This is the bed of one pallet conveyor lane. A 60 × 1.5 mm belt slides on it, carrying pallets on round shoes 65 mm across, which need guiding to about 1 mm a side. Measure x from the cabinet's left end and depth from the sliding face.

- 50 mm end rollers: x = 35 and 1,365. The returning belt runs 50 deep.
- Side plates, 70 apart: M6 screws 30.5 deep at x = 165, 205, 880, 1,000, 1,195, 1,235.
- Sliding end plates: 5 mm guide pins, both sides, 41.5 deep at 165 and 1,235, 30.5 deep at 245 and 1,155.
- Tensioning blocks, both sides: M4, 21.5 and 39.5 deep, at 276 and 1,124.
- Pallet stop and sensor, only on the side toward the cabinet's other lane: M4, 24.5 deep, at 710, 730, 742, 762.
- At the line's ends pallets turn off into the other lane, so the bed and its lips run only from x = 150 to 1,250.

Six loaded pallets weigh 25 N; the belt pulls 200 N at peak. Dry classroom, 180 a year.

The same section is needed over the whole length, and 180 beams of 1,100 mm make about 200 m a year, so I extrude it in 6063-T6, saw it and drill it in a jig. Milling the bed and its guides from bar would cut every metre again.

Two lips, 1.5 mm wide and 67 mm apart, guide the 65 mm shoes with 1 mm a side. They rise 5.5 mm, which is 4 mm above the belt. The body is 48 mm high and so clears the returning belt by 2 mm.

Strength decides little. The belt runs half round each end roller, so both its strands press on the beam. To pull 200 N without slipping on its drum, which it also wraps by half, it needs about 330 N in the tight strand at a friction of 0.3. Twice that, 660 N, on about 1,170 mm² is 0.6 MPa. Threads decide the walls. The sides are 8 mm where the screws sit, so M6 screws hold in 1.3 diameters of metal and no nuts are needed inside a closed tube. Top and bottom are 4 mm. The pin holes are reamed, because they set the height of the end plates.

After sawing, the sliding face's edges at x = 150 and 1,250 are filed round to 1 mm between the lips. The crowned rollers let the belt's edges run about 0.25 mm lower, and a pallet between roller and bed presses it down further, so the belt and its lace would scrape on a square edge.

The model, in build123d:

```python
"""Conveyor beam. It lies along z: z = 0 is its end at 150 from the cabinet's left end. y is up from its underside, with the sliding face at y = 48, and +x points to the other lane. The heights among the sizes below are from the floor."""

from functools import cache
from typing import NamedTuple
from build123d import *

DOWN = (Align.CENTER, Align.CENTER, Align.MAX)
X, Y, Z = Vector(1, 0, 0), Vector(0, 1, 0), Vector(0, 0, 1)
PITCH = {2.5: 0.45, 3: 0.5, 4: 0.7, 5: 0.8, 6: 1, 8: 1.25, 10: 1.5, 22: 1}  # metric coarse, and 22 as a fine thread
CORE = {2.5: 2.05, 3: 2.5, 4: 3.3, 5: 4.2, 6: 5, 8: 6.8, 10: 8.5}  # tap drills


def grid(dx, dy, x=0, y=0):
    """The corners of a rectangle about x, y; two spots if one side is 0."""
    return sorted({(x + i * dx / 2, y + j * dy / 2) for i in (-1, 1) for j in (-1, 1)})


def front(x):
    """The face at x that looks along +x, spots as (y, z)."""
    return Plane((x, 0, 0), Y, X)


def back(x):
    """The face at x that looks along -x, spots as (-y, z)."""
    return Plane((x, 0, 0), -Y, -X)


class Holes(NamedTuple):
    """Round cuts into a face. how: drill, tap, ream, spot (flat bottom), mill, bore (H7) or laser. above: how far the metal stands over the face. lead: the chamfer at its mouth."""
    what: str
    how: str
    face: Plane
    spots: list
    d: float
    depth: float
    above: float = 0
    through: bool = False
    lead: float = 0


PIN = (5, 14)  # ISO 2338
CABINET_L = 1400
BELT_Z = 768
BELT_T = 1.5
TAKE_UP = 12  # jack screws slide each end plate half of this either way: 0.8 % more or less belt, and a skew that tracks it
BEAM_W, BEAM_H, BEAM_X, BEAM_WALL = 70, 48, 150, 8
BEAM_Z = BELT_Z - BELT_T - BEAM_H
BEAM_LIP = (1.5, 5.5)
BED_EDGE_R = 1  # at both ends of the sliding face, for the belt and its lace to run over
LANE_SCREW_Z = 736
END_PLATE_L = 262
END_SCREWS = (165, 205)
END_PINS = [(165, 725), (245, LANE_SCREW_Z)]
JACK = (12, 34, 10)
JACK_X = END_PLATE_L + TAKE_UP / 2 + 2 + JACK[0] / 2
JACK_FIXINGS = grid(0, 18)
DRIVE_X, DRIVE_PLATE_L, DRIVE_SCREW_PITCH = 940, 300, 120
STATIONS = {(0, "front"): 1055, (1, "rear"): 840, (2, "front"): 752}  # the middle of each pallet stop along its lane, by cabinet and lane; one beam serves all lanes
STOP_SCREW_Z = 742
STOP_SCREW_PITCH = 20
SENSOR_BEFORE = 32  # the pallet sensor's middle lies so far before the stop's


def sink(*features):
    """Cuts holes into the part that is being built. A thread stands at its major diameter, with the tap drill's hole beyond it."""
    for f in features:
        with Locations(*[f.face.location * Pos(u, v, f.above) for u, v in f.spots]):
            Cylinder(f.d / 2, f.depth + f.above, align=DOWN, mode=Mode.SUBTRACT)
            if f.how == "tap" and not f.through:
                Cylinder(CORE[f.d] / 2, f.depth + 2 * PITCH[f.d], align=DOWN, mode=Mode.SUBTRACT)
            if f.how == "ream" and not f.through:
                Cylinder(f.d / 2 - 0.1, f.depth + 1, align=DOWN, mode=Mode.SUBTRACT)
            if f.lead:
                Cone(f.d / 2, f.d / 2 + f.lead, f.lead, align=DOWN, mode=Mode.SUBTRACT)


def outline(points, radius=0, face=Plane.XY):
    """A polygon with rounded corners."""
    with BuildSketch(face) as sketch:
        with BuildLine():
            Polyline(*points, close=True)
        make_face()
        if radius:
            fillet(sketch.vertices(), radius)
    return sketch.sketch


def plate(sketch, thickness, *holes):
    with BuildPart() as piece:
        extrude(sketch, thickness, dir=Z)
        sink(*holes)
    return piece.part


@cache
def beam_section():
    """The conveyor's bed with a guide lip at each edge; y = 0 is its underside."""
    half, (lip_w, lip_h) = BEAM_W / 2, BEAM_LIP
    side = [(half, 0), (half, 30), (half - 3, 30), (half - 3, 38), (half, 38), (half, BEAM_H + lip_h), (half - lip_w, BEAM_H + lip_h), (half - lip_w, BEAM_H)]
    with BuildSketch() as cut:
        add(outline(side + [(-x, y) for x, y in side[::-1]]))
        with Locations((0, BEAM_H / 2)):
            Rectangle(BEAM_W - 2 * BEAM_WALL, BEAM_H - BEAM_WALL, mode=Mode.SUBTRACT)
    return cut.sketch


BEAM_L = CABINET_L - 2 * BEAM_X
BEAM_SCREWS = (*END_SCREWS, DRIVE_X - DRIVE_SCREW_PITCH / 2, DRIVE_X + DRIVE_SCREW_PITCH / 2, *(CABINET_L - x for x in END_SCREWS))
BEAM_HOLES = [Holes("side plate screws", "tap", face, [(way * (LANE_SCREW_Z - BEAM_Z), x - BEAM_X) for x in BEAM_SCREWS], 6, BEAM_WALL, through=True) for face, way in ((front(BEAM_W / 2), 1), (back(-BEAM_W / 2), -1))]
BEAM_HOLES += [Holes("jack block screws", "tap", face, [(way * (LANE_SCREW_Z + v - BEAM_Z), x - BEAM_X) for x in (JACK_X, CABINET_L - JACK_X) for u, v in JACK_FIXINGS], 4, BEAM_WALL, through=True)
               for face, way in ((front(BEAM_W / 2), 1), (back(-BEAM_W / 2), -1))]
BEAM_PINS = [(u, z) for x, z in END_PINS for u in (x, CABINET_L - x)]
BEAM_HOLES += [Holes("end plate pins", "ream", face, [(way * (z - BEAM_Z), x - BEAM_X) for x, z in BEAM_PINS], PIN[0], BEAM_WALL, through=True) for face, way in ((front(BEAM_W / 2), 1), (back(-BEAM_W / 2), -1))]


def on_drive_plate(x):
    return abs(x - DRIVE_X) < DRIVE_PLATE_L / 2


STATION_SCREWS = [u for x in STATIONS.values() for middle in (x, x - SENSOR_BEFORE) for u, v in grid(STOP_SCREW_PITCH, 0, middle, 0)]
BEAM_HOLES.append(Holes("stop and sensor screws", "tap", front(BEAM_W / 2), [(STOP_SCREW_Z - BEAM_Z, x - BEAM_X) for x in STATION_SCREWS if not on_drive_plate(x)], 4, BEAM_WALL, through=True))

def bed_edges():
    """What rounding takes off both ends of the sliding face, as (y, z). It starts at the inside of one lip."""
    r = BED_EDGE_R
    with BuildSketch(front(BEAM_LIP[0] - BEAM_W / 2)) as cut:
        with Locations((BEAM_H, 0), (BEAM_H, BEAM_L)):
            Rectangle(2 * r, 2 * r)
        with Locations((BEAM_H - r, r), (BEAM_H - r, BEAM_L - r)):
            Circle(r, mode=Mode.SUBTRACT)
    return cut.sketch


def make_conveyor_beam():
    with BuildPart() as beam:
        add(plate(beam_section(), BEAM_L, *BEAM_HOLES))
        extrude(bed_edges(), BEAM_W - 2 * BEAM_LIP[0], dir=X, mode=Mode.SUBTRACT)
    return beam.part


result = make_conveyor_beam()
```
